The hand control of a driverless truck has an open box at its head, and this piece closes it and carries the controls.

Datum: the middle of the opening, y up. The opening is 54 × 64 mm with 3 mm corner radii, and the piece lies 4 mm deep in it, on four corner posts. Each post takes a 2.9 mm tapping screw; they are spaced 44 × 54 mm.

An emergency stop with a 16 mm thread sits at y 13. A self-adhesive six-key membrane, 34 × 22 mm, sits at y −16, and its tail must pass to the inside beneath it. Expect 30 N on the stop button, gloves, and drops now and then. 200 a year.

A flat cover in such numbers does not deserve a mould. I have it milled from 2 mm black ABS sheet, as a laser melts the edges of ABS and drives hydrogen cyanide out of it. The sheet needs no paint, insulates, and gives the membrane a smooth surface to stick to.

It measures 53.2 × 63.2, so 0.4 mm is free all round in the opening. Lying 2 mm below the rim, its edge is protected when the control is dropped. The four screw holes are 3.4 mm for the 2.9 mm screws.

The stop's hole is 16.2 mm. A slot behind the membrane, 10 mm wide and 2.5 mm high, takes its tail and is hidden by it. The keys are 7 mm across, in two rows 10 mm apart, so 3 mm are free between the rows, and the slot lies there. A round 8 mm hole would reach 2.5 mm under both middle keys and leave them partly without backing. Across the stop's hole about 37 mm of sheet remain; as a strip on supports 54 mm apart, with the stop 14 mm from the nearer, 30 N bends it to 30 × 14 × 40/54 / 24.7 = 13 MPa. A hard blow with the fist brings far more, and that is to be tested.

CAD program (CadQuery, mm):

```python
"""Pendant face."""

import cadquery as cq

CLEAR = {3: 3.4, 4: 4.5, 5: 5.5, 6: 6.6, 8: 9, 10: 11}  # ISO 273 medium
PENDANT_HEAD = (88, 60, 70)
PENDANT_WALL = 3
PENDANT_R = 6
KEYPAD_T = 2
KEYPAD_SCREWS = (44, 54)
PENDANT_STOP_Z = 13
PENDANT_KEYS_Z = -16
TAIL_SLOT = (10, 2.5, 1.2)  # width, height, corner radius; 3 mm are free between the rows of keys
SMALL_HOLE = 16.2


def slab(width, height, radius, thickness, x=0, y=0):
    return (
        cq.Workplane("XY")
        .box(width, height, thickness, centered=(True, True, False))
        .edges("|Z")
        .fillet(radius)
        .translate((x, y, 0))
    )


face = (
    slab(
        PENDANT_HEAD[1] - 2 * PENDANT_WALL - 0.8,
        PENDANT_HEAD[2] - 2 * PENDANT_WALL - 0.8,
        PENDANT_R - PENDANT_WALL,
        KEYPAD_T,
    )
    .cut(cq.Workplane("XY").rarray(*KEYPAD_SCREWS, 2, 2).circle(CLEAR[3] / 2).extrude(KEYPAD_T))
    .cut(cq.Workplane("XY").center(0, PENDANT_STOP_Z).circle(SMALL_HOLE / 2).extrude(KEYPAD_T))
    .cut(slab(*TAIL_SLOT, KEYPAD_T, y=PENDANT_KEYS_Z))  # for the keypad's tail
)

result = face
```
